Please design the first reduction gear behind a toy's motor. It runs free on a fixed 2 mm steel shaft and must bring 6,900 rpm down to about 1,730, then drive the next gear at about 540.

Along the shaft, measured from the gearbox seam:

- Supports: a 4.3 mm boss ends at 3.5, and a 4.1 mm boss faces it at 14.0.
- Motor pinion: 8 teeth, module 0.5, profile shift +0.3, from 10.6 to 15.2, centre distance 10.1 mm.
- Motor: its can ends at 8.5 and its 6 mm front boss at 10.1; the can's flat lies 2.6 mm from this shaft's axis.
- Next gear: 32 teeth, module 0.5, shift -0.3, from 9.0 to 10.8, centre distance 10.6 mm. A 4.1 mm boss on its axis faces it at 11.0.

An overload clutch further on limits the torque here to about 4 N mm. The gearbox is greased once and never opened. Quantity: 200,000 a year.

The speeds call for 4:1 and 3.2:1, so a 32-tooth wheel and a 10-tooth pinion share one body. The wheel's shift of -0.3 and the pinion's of +0.3 match their mates, and the plus shift thickens the small pinion's roots.

The wheel lies from 11.2 to 13.0, which clears the next gear by 0.4 mm. Its tips, 16.8 mm across, pass that gear's boss by 0.13 mm, of which the bore's play can take 0.05. The pinion is 2.4 mm wide and overlaps its 1.8 mm mate at both sides. At 4 N mm its teeth carry only 4 / 2.5 = 1.6 N, so moulded acetal is strong enough, and it runs well on steel.

A slim hub passes the motor's flat by 0.6 mm and reaches down to 3.6, and a pad on the wheel ends at 13.8. Together they leave 0.3 mm of end play between the bosses. The pad is 8.4 mm across, twice the boss it runs on; its free rim takes the mould's gate, whose scar then touches nothing.

The bore is a true 2.1 mm under the teeth and opens slightly through the hub, so the core pin draws.

CAD program (FreeCAD, mm):

```python
"""First gear."""

import math
import FreeCAD as App
import Part
from FreeCAD import Vector

DRAFT = 0.6  # degrees, on ribs, bosses and bores
RUNNING_D = 2.1
CASE_X = 18
GEAR_HUB_D = 4.2
GEAR_HUB_L = 5.2
THRUST_PAD_D = 8.4
STAGES = [(0.5, 8, 32), (0.5, 10, 32), (0.5, 10, 30), (0.6, 10, 30)]  # module, pinion, wheel; from the motor down
SHIFT = 0.3
BACKLASH = 0.04
WHEEL_FACES = [(11.2, 13), (9, 10.8), (-7.8, -6), (5.6, 7.9)]  # from z, to z, measured from the gearbox seam
PINION_FACES = [(8.8, 11.2), (-8.4, -5.6), (5.2, 8.7)]
CLUTCH_SPRING_L = 5.2
WASHER = (5.3, 10, 1)
CLUTCH_CLIP = (4, 9, 0.7)
SPRING_SEAT = WHEEL_FACES[2][0] - CLUTCH_SPRING_L
CLIP_X = SPRING_SEAT - WASHER[2] - CLUTCH_CLIP[2]
SLEEVE_END = CLIP_X - 0.9


def polar(centre, radius, angle):
    return centre[0] + radius * math.cos(math.radians(angle)), centre[1] + radius * math.sin(math.radians(angle))


def slope(angle):
    return math.tan(math.radians(angle))


HUB_ENDS = [PINION_FACES[0][0] - GEAR_HUB_L, PINION_FACES[1][0], SLEEVE_END]


def involute(module, teeth, shift, z):
    """A spur gear's face at height z: 20 degree teeth, the first on +x."""
    pressure, pitch = math.radians(20), module * teeth / 2
    base, root = pitch * math.cos(pressure), pitch - module * (1.25 - shift)
    tip = pitch + module * (1 + min(shift + 0.1, 0.15))
    start = max(base, root)

    def half(radius):
        roll = math.acos(min(base / radius, 1))
        thick = (math.pi / 2 + 2 * shift * math.tan(pressure) - BACKLASH / module) / teeth
        return math.degrees(thick + math.tan(pressure) - pressure - math.tan(roll) + roll)

    edges = []
    for k in range(teeth):
        def spot(radius, way, tooth=k):
            return Vector(*polar((0, 0), radius, 360 * tooth / teeth + way * half(radius)), z)
        flank = (start, (start + tip) / 2, tip)
        rise, fall = [spot(r, -1) for r in flank], [spot(r, 1) for r in flank[::-1]]
        gap = [spot(root, 1), spot(root, -1, k + 1)] if base > root + 0.05 else []
        path = [fall[-1], *gap, spot(start, -1, k + 1)]
        edges += [Part.Arc(*rise).toShape(), Part.LineSegment(rise[-1], fall[0]).toShape(), Part.Arc(*fall).toShape()]
        edges += [Part.LineSegment(a, b).toShape() for a, b in zip(path, path[1:])]
    return Part.Face(Part.Wire(edges))


def peg(d, start, end, draft=0.0):
    """A round from start to end. It is d across at its end and grows by draft toward its start."""
    way = Vector(*end) - Vector(*start)
    if draft:
        return Part.makeCone(d / 2 + way.Length * slope(draft), d / 2, way.Length, Vector(*start), way)
    return Part.makeCylinder(d / 2, way.Length, Vector(*start), way)


def teeth(module, count, shift, zs):
    return involute(module, count, shift, zs[0]).extrude(Vector(0, 0, zs[1] - zs[0]))


(module, _, count), (next_module, pinion, _) = STAGES[:2]
face, end = WHEEL_FACES[0][1], HUB_ENDS[0]
gear = teeth(module, count, -SHIFT, WHEEL_FACES[0])
gear = gear.multiFuse([
    teeth(next_module, pinion, SHIFT, PINION_FACES[0]),
    peg(GEAR_HUB_D - 0.3, (0, 0, end + GEAR_HUB_L), (0, 0, end), DRAFT),
    peg(THRUST_PAD_D, (0, 0, face), (0, 0, face + 0.8)),  # its middle runs on the case's boss, and its free rim takes the gate
]).removeSplitter()
gear = gear.cut(peg(RUNNING_D, (0, 0, end), (0, 0, CASE_X)))
gear = gear.cut(peg(RUNNING_D + 0.04, (0, 0, end), (0, 0, end + GEAR_HUB_L), DRAFT))

result = gear.removeSplitter()
Part.show(result)
```
